This cover protects a quadcopter's control board and holds its camera. The datum is the centre of its underside, with x forward and z up.

- It stands on four M2 posts, 18.03 mm out on the x and y axes. They reach 3.9 mm above the underside, and a 1.6 mm nut goes on each.
- Camera: body 14 mm wide and 14 mm high, reaching 4 mm ahead of its M2 side screws and 5 mm behind; 10 mm lens. Tilt is set by hand, at least 20 to 40 degrees upward, and must hold.
- The board's top is 5.2 mm below the underside. The camera must stay 2 mm clear of it.
- A video aerial leaves to the rear through an opening at least 4 mm wide. Two receiver aerials, under 2 mm thick, spread to the left and right rear.
- Room: 25 mm high, within 31 mm of the centre.
- Load: 50 N down on the roof.
- 500 a year, at low cost, used outdoors.

The camera pivots, rear opening and slanted aerial holes would each need a side core in a mould. At 500 a year I print the canopy in PETG, flange on the bed; support comes out through the open underside. PETG is stiff and cheap, but cushions a drop poorly.

Post length less the nut leaves 2.3 mm, so the flange is 2 mm. It is a diamond with a round foot at each post. Windows lighten it and leave two struts to each side foot. At 12.5 N a foot, these see about 18 MPa.

The foot of the hood's tail is hollowed for the rear nut's driver. A plain tail would stand 2.3 mm from that post's axis at the flange and 2.75 mm at the nut's top; a 4 mm driver, about 6 mm across outside, needs 3 mm. The hollow has a radius of 3.2 mm round the axis, and the wall bows inward behind it to stay 1.4 mm thick.

Flat cheeks 14.4 mm apart and 1.5 mm thick let the camera's screws draw them in and hold the tilt. With the pivot 6.6 mm up, the body clears from 15 to 45 degrees and stays 3.2 mm above the board. The lens opening is 11 mm wide.

The roof is 2.2 mm thick for the knock, and carries a fin. An oval of 5 x 8.4 mm passes the video aerial; two bosses with 2 mm holes guide the others.

CAD program (CadQuery, mm):

```python
"""Canopy."""

import math
import cadquery as cq

BOARD_PITCH = 25.5  # 25.5 x 25.5 M2 whoop board pattern, set as a diamond
POST_R = BOARD_PITCH / math.sqrt(2)
POST_ANGLES = (0, 90, 180, 270)
LEAD_IN = 0.3  # on the side that a screw enters from
FLANGE_T = 2
FLANGE_POINT = 21  # centre to the corners of the diamond
FLANGE_EDGE_R = 0.6
FOOT_R = 3.1
FOOT_BLEND_R = 2
FOOT_HOLE = 2.6  # M2, ISO 273 coarse
DRIVER_R = 3.2  # hollow in the tail for the rear nut's 4 mm driver, 6 mm across outside
CAMERA_BAY = 14.4  # 14 mm nano camera
CHEEK_T = 1.5  # beside the camera
HOOD_WALL_T = 1.8  # the sides elsewhere
WALL_T = 1.4  # tail
ROOF_T = 2.2
HOOD_Y = CAMERA_BAY / 2 + CHEEK_T
ROOF_Z = 18
HOOD_LEVELS = 14
HOOD = {
    "nose": (12.2, 0, -9.8, 3),
    "cheek": (HOOD_Y, 0, -4, 11),
    "shoulder": (-11.8, 7, 3.6, 4),
    "tail": (-16.2, 4.6, 7.8, 14),
    "tail_y": (4.8, 0, -1.6, 5),
    "nose_r": (3, 0, -1, 9),
    "shoulder_r": (5, 3, -4, 9),
    "tail_r": (2, 1, -1, 9),
}
SKIRT = ((FLANGE_T, 20, 15.4, -14, 14.5), (3, 18, 13.2, -13, 10.6), (5, 16.5, 11.2, -12, 8.3))
SKIRT_R = 3
WINDOW_POINT = 16.2  # centre to the corners of the diamond that the flange's windows are cut from
SIDE_WINDOW_Y = 8.8
SIDE_WINDOW_R = 1.6
NOSE_WINDOW_X = 12.3
NOSE_WINDOW_R = 1.1
WINDOW_TIP_R = 2
LENS_W = 11  # for an M8 lens of 10 mm
LENS_BACK_X = 4.8  # back of the opening, at the roof's height
LENS_LIP_R = 0.7
LENS_LEAN = 25  # the cut leans forward, square to the brow
SILL_Z = 2.2
SILL_R = 1.5
PIVOT_X, PIVOT_Z = 2, 6.6  # the camera tilts from 15 to 45 degrees on its own side screws
BAY_FRONT, BAY_BACK, BAY_TOP = 8.2, 9.4, 8.4  # from the pivot, for a 14 x 14 body that reaches 4 ahead of its screws and 5 behind
BAY_BROW, BAY_NAPE = 3.5, 4.5  # the bay's ceiling, ahead of the pivot and behind it
BAY_BACK_H = 2.4  # its back wall, above the pivot
PIVOT_HOLE = 2.4  # M2, ISO 273 medium
FIN_PEAK_X = -9.4
FIN_ROOT_Z, FIN_H = 13.6, 7
FIN_TAIL_R = 2.4
FIN_FRONT_X, FIN_FRONT_Y = 2, 5.8
FIN_DRAFT = 10
FIN_START_X = 0.4  # where its back leaves the roof
FIN_SLOPE = 10
FIN_EDGE_R, FIN_BLEND_R = 0.8, 1.5
VIDEO_W, VIDEO_LIP_R = 5, 0.6  # oval hole for the video aerial
VIDEO_H, VIDEO_Z = 8.4, 8.8
AERIAL_X, AERIAL_Y, AERIAL_Z = -9.6, 8, 12.2  # mouth of a receiver aerial's boss
AERIAL_LEAN = 46
AERIAL_HOLE = 2
AERIAL_BOSS_D, AERIAL_ROOT_D, AERIAL_L = 4.2, 7, 6
AERIAL_RIM_R, AERIAL_BLEND_R = 0.5, 1.5


def polar(radius, angle):
    return radius * math.cos(math.radians(angle)), radius * math.sin(math.radians(angle))


POST_HOLES = [polar(POST_R, a) for a in POST_ANGLES]


def corners_at(x, y):
    """The corners at (x, y) and (x, -y)."""
    return cq.selectors.BoxSelector((x - 0.01, -y - 0.01, -1), (x + 0.01, y + 0.01, 1))


def new_edges(body, *before):
    """The edges of the body that none of the shapes before it had."""
    old = cq.Compound.makeCompound([e for shape in before for e in shape.edges().vals()])

    def is_new(edge):
        return old.distance(cq.Vertex.makeVertex(*edge.positionAt(0.5).toTuple())) > 0.001

    return body.newObject([e for e in body.edges().vals() if is_new(e)])


def both_sides(points):
    """An outline from its half on +y."""
    return [*points, *((x, -y) for x, y in reversed(points) if y)]


def closed_sketch(points):
    outline = both_sides(points)
    return cq.Sketch().polygon([*outline, outline[0]])


def hood_sections(inside=False):
    """Level sections from the flange to the roof; they lie closer over the crown."""
    nose, cheek, wall = (CHEEK_T, HOOD_WALL_T, WALL_T) if inside else (0, 0, 0)
    floor, roof = (-FLANGE_T / 2, ROOF_Z - ROOF_T) if inside else (FLANGE_T / 2, ROOF_Z)
    sections = []
    for level in range(HOOD_LEVELS + 1):
        z = floor + (roof - floor) * math.sin(math.pi / 2 * level / HOOD_LEVELS)
        rise = min(max(z / roof, 0), 1)
        crown = {name: 1 - math.sqrt(1 - rise ** row[3]) for name, row in HOOD.items()}
        size = {name: base + lean * z / ROOF_Z + run * crown[name] for name, (base, lean, run, _) in HOOD.items()}
        y = size["cheek"] - cheek * (1 - crown["cheek"])
        corners = [(size["nose"] - nose * (1 - crown["nose"]), y),
                   (size["shoulder"] + wall / 2, y),
                   (size["tail"] + wall, size["tail_y"] - wall / 2)]
        section = closed_sketch(corners)
        for corner, name in zip(corners, ("nose_r", "shoulder_r", "tail_r")):
            section = section.reset().vertices(corners_at(*corner)).fillet(size[name] - wall)
        sections.append(section.reset().moved(cq.Location((0, 0, z))))
    return sections


def skirt_section(z, point, nose, tail, side):
    outline = both_sides([(nose, point - nose), (point - side, side), (side - point, side), (tail, point + tail)])
    section = cq.Wire.makePolygon([cq.Vector(x, y, z) for x, y in outline], close=True)
    return section.fillet2D(SKIRT_R, section.Vertices())


def roof_fin():
    # Each side is an arc that leaves the round tail along x
    run, rise = FIN_FRONT_X - FIN_PEAK_X, FIN_FRONT_Y - FIN_TAIL_R
    half = math.atan2(rise, run)
    side_r = run / math.sin(2 * half)
    mid_x = FIN_PEAK_X + side_r * math.sin(half)
    mid_y = FIN_TAIL_R + side_r * (1 - math.cos(half))
    above = (
        cq.Workplane(origin=(FIN_START_X, 0, ROOF_Z))
        .transformed(rotate=(0, FIN_SLOPE, 0))
        .box(4 * ROOF_Z, 4 * ROOF_Z, ROOF_Z, centered=(True, True, False))
    )
    return (
        cq.Workplane(origin=(0, 0, FIN_ROOT_Z))
        .moveTo(FIN_FRONT_X, FIN_FRONT_Y)
        .threePointArc((mid_x, mid_y), (FIN_PEAK_X, FIN_TAIL_R))
        .threePointArc((FIN_PEAK_X - FIN_TAIL_R, 0), (FIN_PEAK_X, -FIN_TAIL_R))
        .threePointArc((mid_x, -mid_y), (FIN_FRONT_X, -FIN_FRONT_Y))
        .close()
        .extrude(FIN_H, taper=FIN_DRAFT)
        .cut(above)
        .faces(">Z")
        .edges("not >X")
        .fillet(FIN_EDGE_R)
    )


def aerial_mouths():
    lean = math.radians(AERIAL_LEAN)
    return [
        cq.Plane(origin=(AERIAL_X, side * AERIAL_Y, AERIAL_Z), normal=(*polar(math.sin(lean), side * 135), math.cos(lean)))
        for side in (1, -1)
    ]


def aerial_boss():
    cone = cq.Solid.makeCone(AERIAL_ROOT_D / 2, AERIAL_BOSS_D / 2, AERIAL_L, pnt=cq.Vector(0, 0, -AERIAL_L))
    return cq.Workplane(obj=cone).faces(">Z").edges().fillet(AERIAL_RIM_R)


def lens_opening(floor):
    """The round-backed cut for the lens, from this height up."""
    lean = math.radians(LENS_LEAN)
    x = LENS_BACK_X + 1.5 * LENS_W - (ROOF_Z - floor) * math.tan(lean)
    slot = cq.Workplane(origin=(x, 0, floor)).slot2D(3 * LENS_W, LENS_W).val()
    path = cq.Vector(math.sin(lean), 0, math.cos(lean)) * (2 * ROOF_Z)
    lens = cq.Solid.extrudeLinear(cq.Face.makeFromWires(slot), path)
    return cq.Workplane(obj=lens).faces("<Z").edges().fillet(SILL_R)


def solid_hood():
    fin, boss, lens = roof_fin(), aerial_boss(), lens_opening(-FLANGE_T)
    hood = cq.Workplane().placeSketch(*hood_sections()).loft()
    hood = new_edges(hood.union(fin), hood, fin).fillet(FIN_BLEND_R)
    for mouth in aerial_mouths():
        placed = cq.Workplane(obj=boss.val().moved(cq.Location(mouth)))
        hood = new_edges(hood.union(placed), hood, placed).fillet(AERIAL_BLEND_R)
    # Video aerial's hole and lens opening, each with a rounded lip
    video = (
        cq.Workplane("YZ", origin=(FIN_PEAK_X, 0, VIDEO_Z))
        .ellipse(VIDEO_W / 2, VIDEO_H / 2)
        .extrude(-FLANGE_POINT)
    )
    hood = new_edges(hood.cut(video), hood, video).fillet(VIDEO_LIP_R)
    return (
        new_edges(hood.cut(lens), hood, lens)
        .filter(lambda e: FLANGE_T <= e.positionAt(0.5).z <= ROOF_Z)
        .fillet(LENS_LIP_R)
    )


def hood_room():
    """The room inside the hood, less the tail wall's bow round the rear nut's driver."""
    bow = cq.Workplane(origin=(-POST_R, 0, 0)).cylinder(2 * ROOF_Z, DRIVER_R + WALL_T)
    return cq.Workplane().placeSketch(*hood_sections(inside=True)).loft().cut(bow)


hood, room, sill = solid_hood(), hood_room(), lens_opening(SILL_Z)

# Diamond flange with four feet
foot_tip = POST_R + FOOT_R
overhang = FLANGE_POINT - POST_R
neck_y = (overhang + math.sqrt(2 * FOOT_R ** 2 - overhang ** 2)) / 2  # where a foot's circle meets the diamond
neck_x = FLANGE_POINT - neck_y
canopy = (
    cq.Workplane()
    .moveTo(neck_x, -neck_y)
    .threePointArc((foot_tip, 0), (neck_x, neck_y))
    .lineTo(neck_y, neck_x)
    .threePointArc((0, foot_tip), (-neck_y, neck_x))
    .lineTo(-neck_x, neck_y)
    .threePointArc((-foot_tip, 0), (-neck_x, -neck_y))
    .lineTo(-neck_y, -neck_x)
    .threePointArc((0, -foot_tip), (neck_y, -neck_x))
    .close()
    .extrude(FLANGE_T)
    .edges("|Z")
    .fillet(FOOT_BLEND_R)
    .faces(">Z")
    .edges()
    .fillet(FLANGE_EDGE_R)
)
skirt = cq.Solid.makeLoft([skirt_section(*level) for level in SKIRT])
canopy = canopy.union(cq.Workplane(obj=skirt)).cut(sill)

# Windows between the struts
for angle, base, radius in ((0, NOSE_WINDOW_X, NOSE_WINDOW_R), (90, SIDE_WINDOW_Y, SIDE_WINDOW_R), (270, SIDE_WINDOW_Y, SIDE_WINDOW_R)):
    window = (
        closed_sketch([(WINDOW_POINT, 0), (base, WINDOW_POINT - base)])
        .vertices(corners_at(WINDOW_POINT, 0))
        .fillet(WINDOW_TIP_R)
        .reset()
        .vertices(corners_at(base, WINDOW_POINT - base))
        .fillet(radius)
        .reset()
    )
    canopy = canopy.cut(cq.Workplane().placeSketch(window).extrude(ROOF_Z).rotate((0, 0, 0), (0, 0, 1), angle))

# Hood, then the room inside
canopy = canopy.union(hood).cut(room)

# Hollow in the tail for the rear nut's driver
canopy = canopy.cut(cq.Workplane(origin=(-POST_R, 0, FLANGE_T)).circle(DRIVER_R).extrude(ROOF_Z))

# Camera bay: flat, square-cornered cheeks over all that the body sweeps
bay = (
    cq.Workplane("XZ", origin=(PIVOT_X, CAMERA_BAY / 2, PIVOT_Z))
    .polyline([(BAY_FRONT, -ROOF_Z), (BAY_FRONT, 0), (BAY_BROW, BAY_TOP), (-BAY_NAPE, BAY_TOP), (-BAY_BACK, BAY_BACK_H), (-BAY_BACK, -ROOF_Z)])
    .close()
    .extrude(CAMERA_BAY)
)
canopy = canopy.cut(bay)

# Holes for the receiver aerials, the camera's screws and the posts
for mouth in aerial_mouths():
    canopy = canopy.cut(cq.Workplane(mouth).circle(AERIAL_HOLE / 2).extrude(-(AERIAL_L + 1)))
pivot = (
    cq.Workplane("XZ", origin=(PIVOT_X, HOOD_Y + 1, PIVOT_Z))
    .circle(PIVOT_HOLE / 2)
    .extrude(2 * (HOOD_Y + 1))
)
canopy = (
    canopy.cut(pivot)
    .copyWorkplane(cq.Workplane("YX"))  # from below
    .pushPoints(POST_HOLES)
    .cskHole(FOOT_HOLE, FOOT_HOLE + 2 * LEAD_IN, 90)
)

result = canopy
```
